- Side wall of the housing that carries two gripping jaws. Datum: the jaw pins' axis lengthwise, the housing's middle plane crosswise.
- It joins a top and a bottom plate, 486 mm apart inside and 1,040 mm wide, which end 1,247 mm behind the pins. A 980 mm wide back plate closes that end.
- Behind the pins the jaw levers sweep out to 480 mm from the middle plane. Ahead of them the jaws swing out sideways, so that space stays open.
- A guide bar sits on its inner face, at mid-height. When the tongs are rolled on their side, it presses outwards with up to 250 kN.
- Heat and scale from billets.
- Twelve a year.

The wall can only start at the pins' axis, where the jaws leave the housing, and it runs back to the end of the plates: 1,247 mm. It is 486 mm high, to fit between top and bottom plates.

Its thickness comes from the guide bar. I take the wall as held along both long edges, with one span's width sharing the load. The stress is then 0.75 × 250,000/30² = 208 MPa, which suits 30 mm of S355 as long as the welds keep those edges from turning. Set flush with the 1,040 mm plates, the wall has its inner face at 490 mm: 10 mm clear of the levers, and tight against the back plate.

Both long edges are bevelled by 28 mm on the outer face, which leaves a 2 mm nose. The welds are made from outside, where there is room for the torch, and must melt the nose, so that they go through the whole 30 mm. Welds to half the wall's depth would be too weak: the edges carry the same bending moment as the middle, and in 15 mm of weld that makes 0.75 × 250,000/15² = 833 MPa, against a yield of 345 MPa. If they gave, the stress in the middle of the wall would double to 417 MPa. Where a weld misses the nose, the other 28 mm still hold, at 0.75 × 250,000/28² = 239 MPa. The blank is cut from plate.

The part in OpenSCAD (millimetres):

```openscad
// Tong side. The origin is the middle of its inner face, 623.5 mm behind the jaw pins' axis and 490 mm from the housing's middle plane; z points outwards.

$fn = 96;

TONG_REAR = -2648;
TONG_IN = 243;
TONG_WALL = 30;
TONG_WALL_X = -3895;
WELD_BEVEL = 28;  // leaves a 2 mm nose, which the weld melts

length = TONG_REAR - TONG_WALL_X;
height = 2 * TONG_IN;
t = TONG_WALL;

// Cross-section, with the weld bevels along both long outer edges
module profile() {
    polygon([
        [-height / 2, 0],
        [height / 2, 0],
        [height / 2, t - WELD_BEVEL],
        [height / 2 - WELD_BEVEL, t],
        [-height / 2 + WELD_BEVEL, t],
        [-height / 2, t - WELD_BEVEL]
    ]);
}

rotate([90, 0, 90])
    linear_extrude(height = length, center = true)
        profile();
```
